Close the rear of a motor's can and carry its rear bearing.

The datum is the ledge that the plate lands on, rearward positive. The can's seat stands open at 26.9 mm until the plate is in; a collet then closes it to 26.7. The ledge's inside is 25.9; tabs on the rim fold over the plate last. A notch 3.1 mm wide in the rim, at 270°, sets the angle. The bearing is a bush of 6.25 mm, lying from 0.7 to 3.7, with 1 N of side load. The 2.3 mm shaft runs through it and ends at 4.9. A plastic brush holder lies on the front face. Its two sockets, 5.4 x 2.2 mm, pass through at radius 11.25, at 0° and 180°, with live terminals inside. Its four 1.6 mm pegs pass at radius 11, 28° either side of each socket. They pull forward with up to 64 N.

An assembly tool's two 1.2 mm pins sweep at radius 6.5 from 28° to 70°, and opposite. Cooling air must pass. Quantity: 2,000,000 yearly.

One pressing in 0.9 mm galvanised sheet can be both lid and bearing seat, and needs no plating afterwards.

The disc is 26.68 mm across. With 0.02 of play the can's seat centres it, and it overlaps the ledge by 0.39, except at the sockets' notches. A 3 mm key at 270° fits the rim's notch.

The boss is drawn in the same piece, so the bearing is in line with the rim. Its 6.2 bore grips the 6.25 bush by 0.05, and a turned-in end with a 4.8 mouth backs it and lets the shaft through. Around the boss lies a shallow dish, 0.8 deep.

The sockets pass through notches open to the edge. These keep the steel about 1 mm from the live terminals on the shaft's side. The peg holes are 1.85, for easy entry. Two curved slots, 1.4 wide, take the tool's pins, and then pass air together with two 2 mm holes.

The model, in CadQuery:

```python
"""End plate."""

import math
import cadquery as cq

POLES = (90, 270)  # the middles of the magnets, and the brushes
GAPS = (0, 180)  # between the magnets: screws, windows and terminals
CAN_D = 27.7
WALL = 0.9
BOSS_EDGE_R, BOSS_ROOT_R = 1, 0.2
SEAT_D = 26.7
KEY_W, KEY_PLAY = 3, 0.1  # clocks the end plate
PLATE_PLAY = 0.02
DISH_D, DISH_H, DISH_RUN, DISH_R = 16, 0.8, 1.2, 1
REAR_BOSS_D, REAR_BOSS_H, REAR_MOUTH = 8, 3.7, 4.8
REAR_VENT_D, REAR_VENT_R, REAR_VENT_ANGLE = 2, 6.3, 115
SPREAD_R, SPREAD_W, SPREAD_ARC, SPREAD_ANGLE = 6.5, 1.4, 42, 49
PEG_D = 1.6
PEG_R = 11
PEG_ANGLE = 28
SOCKET_L = 5.4
SOCKET_W = 2.2
SOCKET_CORNER_R = 0.7
CAP_PLAY = 0.25
TERMINAL_R = 11.25
CAN_BORE = CAN_D - 2 * WALL
REAR_BOSS_BORE = REAR_BOSS_D - 2 * WALL
PLATE_D = SEAT_D - PLATE_PLAY
KEY_ANGLE = POLES[1]
PEG_ANGLES = [gap + side * PEG_ANGLE for gap in GAPS for side in (-1, 1)]
SPREAD_ANGLES = [gap + SPREAD_ANGLE for gap in GAPS]


def polar(r, angle):
    return r * math.cos(math.radians(angle)), r * math.sin(math.radians(angle))


def rounded_outline(corners):
    """A face from corners (x, y, corner radius)."""
    points = [c[:2] for c in corners]
    sketch = cq.Sketch().polygon([*points, points[0]])
    for x, y, radius in corners:
        if radius > 0:
            sketch = sketch.reset().vertices(cq.selectors.NearestToPointSelector((x, y, 0))).fillet(radius)
    return sketch.reset()


def turned(corners):
    """A body of revolution about z from corners (radius, z, corner radius)."""
    return cq.Workplane("XZ").placeSketch(rounded_outline(corners)).revolve(360, (0, 0, 0), (0, 1, 0))


def arc_slots(r, width, arc, angles):
    slots = cq.Workplane("XY")
    inner, outer = r - width / 2, r + width / 2
    for angle in angles:
        start, end = angle - arc / 2, angle + arc / 2
        slots = (
            slots.moveTo(*polar(inner, start))
            .threePointArc(polar(inner, angle), polar(inner, end))
            .tangentArcPoint(polar(outer, end), relative=False)
            .threePointArc(polar(outer, angle), polar(outer, start))
            .tangentArcPoint(polar(inner, start), relative=False)
            .close()
        )
    return slots


def plate_inside(rim):
    dish = DISH_D / 2 - WALL * math.tan(math.atan2(DISH_H, DISH_RUN) / 2)
    return [(REAR_BOSS_BORE / 2, REAR_BOSS_H, BOSS_EDGE_R - WALL), (REAR_BOSS_BORE / 2, DISH_H, BOSS_ROOT_R + WALL),
            (dish, DISH_H, DISH_R), (dish + DISH_RUN, 0, DISH_R + WALL), (rim, 0, 0)]


def plate_outside(rim):
    return [(REAR_BOSS_D / 2, REAR_BOSS_H + WALL, BOSS_EDGE_R), (REAR_BOSS_D / 2, DISH_H + WALL, BOSS_ROOT_R),
            (DISH_D / 2, DISH_H + WALL, DISH_R + WALL), (DISH_D / 2 + DISH_RUN, WALL, DISH_R), (rim, WALL, 0)]


plate = turned([(REAR_MOUTH / 2, REAR_BOSS_H, 0), *plate_inside(PLATE_D / 2),
                *plate_outside(PLATE_D / 2)[::-1], (REAR_MOUTH / 2, REAR_BOSS_H + WALL, 0)])

# The key that clocks the cap in the can
key = (
    cq.Workplane("XY")
    .polarArray(CAN_BORE / 2 - KEY_PLAY, KEY_ANGLE, 360, 1)
    .rect(2 * WALL, KEY_W)
    .extrude(WALL)
    .edges("|Z")
    .fillet(WALL / 2)
)
plate = plate.union(key)

# Slots for the assembly tool's pins, vents, holes for the holder's pegs, notches for the terminals' sockets
spread_slots = arc_slots(SPREAD_R, SPREAD_W, SPREAD_ARC, SPREAD_ANGLES).extrude(REAR_BOSS_H)
vents = (
    cq.Workplane("XY")
    .polarArray(REAR_VENT_R, REAR_VENT_ANGLE, 360, 2)
    .circle(REAR_VENT_D / 2)
    .extrude(REAR_BOSS_H)
)
peg_holes = (
    cq.Workplane("XY")
    .pushPoints([polar(PEG_R, angle) for angle in PEG_ANGLES])
    .circle((PEG_D + CAP_PLAY) / 2)
    .extrude(REAR_BOSS_H)
)
notches = (
    cq.Workplane("XY")
    .polarArray(TERMINAL_R + SOCKET_W / 2, 0, 360, 2)
    .rect(2 * SOCKET_W + CAP_PLAY, SOCKET_L + CAP_PLAY)
    .extrude(REAR_BOSS_H)
    .edges("|Z")
    .fillet(SOCKET_CORNER_R)
)
plate = plate.cut(spread_slots).cut(vents).cut(peg_holes).cut(notches)

result = plate
```
